We need a fixed toothed pulley for the inside of a robot arm. The arm swings round it, and its belt turns a 22-tooth elbow pulley by twice the arm's angle. The belt is 5GT, 12 mm wide, and pulls up to 237 N.

Heights start at the top of the bearing beneath. The bearing's inner ring stands still and is 22.8 mm across; its outer ring turns. A fixed 17 mm rod rises 14 mm through the centre, with a 4 mm cross pin at 4.5 mm.

The 13 mm tooth face begins at 8.5 mm. Seen from above, the first groove lies 2.4° clockwise from the pin, so that the belt meshes with the hand square. The elbow pulley has a collar above the belt and none below.

The arm's pocket is 76 mm across, with its floor at 4 mm and its lid at 26 mm. A 41 mm hole in the floor, round the same axis, leads down to the bearing. The belt is slipped on from above. Annual quantity 300.

Twice the elbow's 22 teeth makes 44, with a tip diameter of 68.9 mm. The pulley is turned from 6061-T6, and the grooves are milled afterwards at 2.4° from the pin hole.

One flange, 72.9 mm across, stands below the teeth and clears the pocket wall by 1.6 mm. The top is open for the belt, and the elbow's collar stops it climbing.

A raised ring, 22 mm across and 0.8 mm high, rests on the still inner ring and keeps the hub off the turning one. The hub is 32 mm across, so the pin bears on about 7.5 mm of metal at each side. Under 237 N × 35 mm = 8.3 N m, that is about 11 MPa.

A recess 57 mm across and 7.5 mm deep lightens the top. It leaves 4 mm of rim under the groove roots.

The part in CadQuery (millimetres):

```python
"""Shoulder pulley. Stands still while the lower link turns round it"""

import math
import cadquery as cq

Z_LOWER = 408
LINK_BELT = dict(pitch=5, line=0.57, back=1.9, width=12, face=13, depth=1.97, root=1.55, tip=0.45, mouth=4.04)  # 5GT: it may pull 330 N; the shoulder's peak asks 237
SMALL_TEETH = 22
LARGE_TEETH = 44
ROD_D = 17
Z_ROD = 239
ROD_L = 188
Z_ROD_PIN = 417.5
Z_ROD_BEARING = 403
ROD_BEARING_W = 10
PULLEY_HUB = 32
LINK = 145
LOWER_FLOOR = 9
BELT_Z = 4.5  # lower edge of the teeth above a link's floor
DRIVEN = 0.02
SLIP = 0.02
LEAD = 0.4  # lead-in chamfer


def polar(r, angle):
    return r * math.cos(math.radians(angle)), r * math.sin(math.radians(angle))


def band(*wheels):
    """The outline of a band laid anticlockwise round wheels (x, y, r); it passes inside one with a negative r."""
    spans = []
    for (x0, y0, r0), (x1, y1, r1) in zip(wheels, wheels[1:] + wheels[:1]):
        way = math.atan2(y1 - y0, x1 - x0) + math.asin((r0 - r1) / math.hypot(x1 - x0, y1 - y0))
        out = cq.Vector(math.sin(way), -math.cos(way))
        spans.append((cq.Vector(x0, y0) + out * r0, cq.Vector(x1, y1) + out * r1))
    last = spans[0][0]
    outline = cq.Workplane("XY").moveTo(last.x, last.y)
    for start, end in spans:
        if (start - last).Length > 1e-6:
            outline = outline.tangentArcPoint((start.x, start.y), relative=False)
        outline = outline.lineTo(end.x, end.y)
        last = end
    return outline.close()


def tip_d(belt, teeth):
    return round(teeth * belt["pitch"] / math.pi - 2 * belt["line"], 2)


def groove(belt, teeth):
    """A pulley's groove on the x axis: a round root, flared flanks and rounded tips."""
    r, root, tip = tip_d(belt, teeth) / 2, belt["root"], belt["tip"]
    side = belt["mouth"] / 2
    crest = math.sqrt((r - tip + 0.01) ** 2 - side ** 2)
    x, y = polar(r + 0.03, 175 / teeth)
    return band((x, y, 0), (crest, side, -tip), (r - belt["depth"] + root, 0, root), (crest, -side, -tip), (x, -y, 0), (r + 1, 0, 0))


def grooves(belt, teeth, z0, first=0):
    shape = groove(belt, teeth).extrude(belt["face"]).translate((0, 0, z0)).val()
    return cq.Workplane("XY").polarArray(0, first, 360, teeth).eachpoint(lambda loc: shape.moved(loc))


def large_phase():
    """The angle of a large link pulley's first groove at which the belt's straight side is whole pitches long, with the hand square to its travel."""
    large, small = (teeth * LINK_BELT["pitch"] / (2 * math.pi) for teeth in (LARGE_TEETH, SMALL_TEETH))
    leaves = math.acos((large - small) / LINK)
    return math.degrees(math.remainder(LINK * math.sin(leaves) - (large - small) * leaves, LINK_BELT["pitch"]) / large)


d, base = tip_d(LINK_BELT, LARGE_TEETH), Z_ROD_BEARING + ROD_BEARING_W
teeth = Z_LOWER + LOWER_FLOOR + BELT_Z - base
top, web, bore = teeth + LINK_BELT["face"], Z_ROD + ROD_L - base, ROD_D + SLIP

body = (
    cq.Workplane("XZ")
    .polyline([
        (bore / 2, LEAD), (bore / 2 + LEAD, 0),
        (11, 0), (11, 0.8),
        (PULLEY_HUB / 2 - LEAD, 0.8), (PULLEY_HUB / 2, 0.8 + LEAD),
        (PULLEY_HUB / 2, teeth - 1.5), (d / 2 + 2, teeth - 1.5),
        (d / 2 + 2, teeth), (d / 2, teeth), (d / 2, top),
        (28.5 + LEAD, top), (28.5, top - LEAD),
        (28.5, web), (bore / 2 + LEAD, web), (bore / 2, web - LEAD),
    ])
    .close()
    .revolve(360, (0, 0), (0, 1))
)
pin = (
    cq.Workplane("YZ", origin=(0, 0, Z_ROD_PIN - base))
    .circle((4 - DRIVEN) / 2)
    .extrude(PULLEY_HUB, both=True)
)

result = body.cut(grooves(LINK_BELT, LARGE_TEETH, teeth, large_phase())).cut(pin)
```
